- Joins a worm gearmotor to the frame of a paddle boat, two a boat, 80 a year.
- Datum: the output axis, x fore-and-aft, z up.
- Frame side: a 25.4 mm square tube with its top at z = -19.6 and underside at -45, drilled for M6 at x = ±22, z = -32.3. The M6 × 35 screws enter from the tube's far side.
- Gearbox side: a flat face with M5 threads, 13 mm deep, at (±32, -8) and (±22, 27).
- From that face the output hub, 25 mm across, stands out 0.5 mm. Its 22 mm washer and screw head reach 5.8 mm.
- The motor stands on the gearbox from z = 42 up, and overhangs that face by 6 mm towards the tube.
- The float's deck is at z = -45.
- Peak reaction torque: 15 N m. Fresh water and spray.

Everything lies in two parallel planes, so a flat plate does the job: 10 mm 6061-T6, laser cut, with the two frame holes tapped M6. No nuts are needed between tube and gearbox.

Thickness comes from those threads. An M6 × 35 screw through 25.4 mm of tube has 9.6 mm left, and the plate uses all of it. The 15 N m reaction puts 15 / 0.044 = 341 N on each of the two screws.

A 30 mm hole on the axis clears the 25 mm hub and 22 mm washer. The screw head ends inside the plate's thickness, and the hole's lower edge is above the tube, so a key can reach it. Four 5.5 mm holes take the gearbox screws, whose heads also clear the tube.

The outline is 110 × 83 mm and ends 2 mm above the deck and 2 mm under the motor's overhang, with 10 mm radii on top and 3 mm below.

CAD program (CadQuery, mm):

```python
"""Motor plate. It carries the gearbox, and is tapped M6 for the screws through the frame's tube.

Origin on the output axis, in the plane of the tube's face; here y is up, and z points to the gearbox.
"""

import cadquery as cq

SIDES = (-1, 1)
DECK_Z = 245
TUBE = 25.4
HALF = TUBE / 2
FRAME_Z = DECK_Z + HALF
M5_CLEAR = 5.5
AXLE_Z = 290
MOTOR_PLATE_T = 10
MOTOR_PLATE_W = 110
MOTOR_PLATE_BOLT_X = 22
MOTOR_PLATE_HOLE = 30
PLATE_ABOVE, PLATE_BELOW, PLATE_R = 40, 43, 10
PLATE_BOLT_Z = FRAME_Z - AXLE_Z
GEARBOX_SCREWS = [(-32, -8), (32, -8), (-22, 27), (22, 27)]


def stand_plate(width, thickness):
    """An upright plate about the wheel axis."""
    return (
        cq.Workplane("XY")
        .center(0, (PLATE_ABOVE - PLATE_BELOW) / 2)
        .rect(width, PLATE_ABOVE + PLATE_BELOW)
        .extrude(thickness)
        .edges("|Z and >Y").fillet(PLATE_R)
        .edges("|Z and <Y").fillet(3)
    )


piece = stand_plate(MOTOR_PLATE_W, MOTOR_PLATE_T)
for d, spots in ((MOTOR_PLATE_HOLE, [(0, 0)]), (M5_CLEAR, GEARBOX_SCREWS), (6, [(x * MOTOR_PLATE_BOLT_X, PLATE_BOLT_Z) for x in SIDES])):
    holes = cq.Workplane("XY").pushPoints(spots).circle(d / 2).extrude(MOTOR_PLATE_T)
    piece = piece.cut(holes)

result = piece
```
